Design the rear wall of a small desktop bin whose mechanism must stay visible. It leans outward by 5 degrees. Datum: middle of its foot, heights up the slope, in mm.

- Side-wall tabs, 15 x 2.5, leaning 5 degrees: (±29.9, 27.5) and (±34.3, 78).
- Floor tabs, 15 x 2.5: x = ±15, underside at 1.8.
- M3 tie screws, 50 N each: (±30.3, 87.2), (±22.2, 7.7).
- Servo body, 23 x 12, centred at (0, 94), M2 ear screws 28 apart, 0.16 N m at stall. Its lead leaves from the part outside the wall and carries a fitted plug.
- Circuit board on M2 screws: x = ±20.5, heights 61.4 and 84.5.
- A ribbon 5.2 wide with fitted plugs crosses near the top, 25 to either side of the middle.
- The lid's tail sweeps down to 101.4. Beyond x = ±34.4 the side walls overhang from 94.6.

Dry indoor use; 2,000 a year.

Everything here lies in one plane and has to be seen through, so I laser-cut it from 2.5 mm clear acrylic. The outline runs from 62 mm at the foot to 78 mm at height 94, which leaves about 2 mm outside the side-wall slots. Slots get 0.25 mm of play.

The top follows its neighbours. It steps down to 94 under the side walls' overhang, and a crown 68 mm wide rises to 100.5, just under the lid's sweep.

The servo's opening is 23.2 mm wide and open at the top. The servo drops in with its lead already outside, so the plug never has to pass through a hole. At stall its two screws take 0.16 N m / 28 mm = 5.7 N each.

A 10 mm notch on each side, also open at the top, lets the ribbon be laid in with its plugs on. The notch floors have 2 mm corners, and 1 mm radii at the top edge lead cable and servo in. Tie holes are 3.5 mm and M2 holes 2.4 mm.

CAD program (FreeCAD, mm):

```python
"""Rear wall."""

import math
import FreeCAD as App
import Part
from FreeCAD import Vector

SHEET = 2.5  # set to each batch's measured thickness
LEAN = 5  # all four walls lean outward
FOOT = 62
WALL_TOP_R, WALL_FOOT_R = 2, 1
REAR_H, REAR_STEP_H, REAR_CROWN_W = 100.5, 94, 68  # the rear wall stays under the lid's tail, and steps down under the side walls' overhang
SIDE_INSET = 2.3  # front and rear wall stand out beyond the side walls
TAB = 15
PLAY = 0.25
SIDE_TABS = (27.5, 78)
FLOOR_TAB_X, FLOOR_Z = 15, 2
M2_HOLE, TIE_HOLE, WINDOW_R = 2.4, 3.5, 0.5
UPPER_TIE, LOWER_TIE = (30.3, 87), (22.2, 7.8)  # x, z
SERVO_H = 94  # on the rear wall
SERVO_PITCH = 28
SERVO_SLOT = (23.2, 12.5)  # open at the top: the servo drops in, and its lead never crosses the wall
CABLE_NOTCH_W, CABLE_NOTCH_X, CABLE_NOTCH_H, CABLE_NOTCH_R = 10, 25, 90, 2
NOTCH_LEAD_IN = 1
MAIN_H = 69.5
MAIN_SCREW_PITCH = 41
MAIN_SCREW_Y = 15
CORE_AT = (0, -8.1)
SIN, COS, TAN = (f(math.radians(LEAN)) for f in (math.sin, math.cos, math.tan))
EDGE_LEAN = math.degrees(math.atan(SIN))  # a panel's edge in its own plane
MAIN_SCREWS = [(side * MAIN_SCREW_PITCH / 2, y) for y in (MAIN_SCREW_Y, CORE_AT[1]) for side in (-1, 1)]


def outside(z):
    """From the bin's middle to the outer face of the front or rear wall, at height z."""
    return FOOT / 2 + z * TAN


def up_wall(z):
    """How far up the slope the middle of a wall's thickness reaches height z."""
    return (z - SHEET / 2 * SIN) / COS


def row(count, pitch, at=(0, 0)):
    return [(at[0] + (k - (count - 1) / 2) * pitch, at[1]) for k in range(count)]


def round_corners(panel, height, radius):
    """Round the panel's corners at one height; their edges run through the sheet."""
    corners = [e for e in panel.Edges
               if abs(e.CenterOfMass.z - SHEET / 2) < 0.01 and abs(e.CenterOfMass.y - height) < 0.01]
    return panel.makeFillet(radius, corners)


def end_wall(corner_h):
    """What front and rear wall share: the outline up to its top corners, six slots and four tie holes."""
    top = FOOT / 2 + corner_h * SIN
    sill, lintel = (FLOOR_Z - SHEET * SIN) / COS, (FLOOR_Z + SHEET) / COS + PLAY
    points = [Vector(-FOOT / 2, 0, 0), Vector(FOOT / 2, 0, 0), Vector(top, corner_h, 0), Vector(-top, corner_h, 0)]
    panel = Part.Face(Part.makePolygon(points + points[:1])).extrude(Vector(0, 0, SHEET))
    panel = round_corners(panel, corner_h, WALL_TOP_R)
    panel = round_corners(panel, 0, WALL_FOOT_R)
    openings = []
    for side in (-1, 1):
        for height in SIDE_TABS:
            x = outside(height * COS + SHEET / 2 * SIN) - SIDE_INSET - SHEET / 2 / COS
            slot = Part.makeBox(SHEET + PLAY, TAB + PLAY, SHEET, Vector(-(SHEET + PLAY) / 2, -(TAB + PLAY) / 2, 0))
            slot.rotate(Vector(0, 0, 0), Vector(0, 0, 1), -side * EDGE_LEAN)
            slot.translate(Vector(side * x, height, 0))
            openings.append(slot)
        openings.append(Part.makeBox(TAB + PLAY, lintel - sill, SHEET,
                                     Vector(side * FLOOR_TAB_X - (TAB + PLAY) / 2, sill, 0)))
        for x, z in (UPPER_TIE, LOWER_TIE):
            openings.append(Part.makeCylinder(TIE_HOLE / 2, SHEET, Vector(side * x, up_wall(z), 0)))
    return panel.cut(openings)


slot_w, slot_h = SERVO_SLOT
slot_foot = SERVO_H - slot_h / 2
crown = Part.makeBox(REAR_CROWN_W, REAR_H - REAR_STEP_H, SHEET, Vector(-REAR_CROWN_W / 2, REAR_STEP_H, 0))
wall = end_wall(REAR_STEP_H).fuse(crown).removeSplitter()

notches = [Part.makeBox(slot_w, REAR_H, SHEET, Vector(-slot_w / 2, slot_foot, 0))]
for x, y in row(2, 2 * CABLE_NOTCH_X, (0, CABLE_NOTCH_H)):
    notches.append(Part.makeBox(CABLE_NOTCH_W, REAR_H, SHEET, Vector(x - CABLE_NOTCH_W / 2, y, 0)))
wall = wall.cut(notches)
wall = round_corners(wall, slot_foot, WINDOW_R)
wall = round_corners(wall, CABLE_NOTCH_H, CABLE_NOTCH_R)
wall = round_corners(wall, REAR_H, NOTCH_LEAD_IN)

screws = row(2, SERVO_PITCH, (0, SERVO_H)) + [(x, MAIN_H + y) for x, y in MAIN_SCREWS]
wall = wall.cut([Part.makeCylinder(M2_HOLE / 2, SHEET, Vector(x, y, 0)) for x, y in screws])

result = wall
Part.show(result)
```
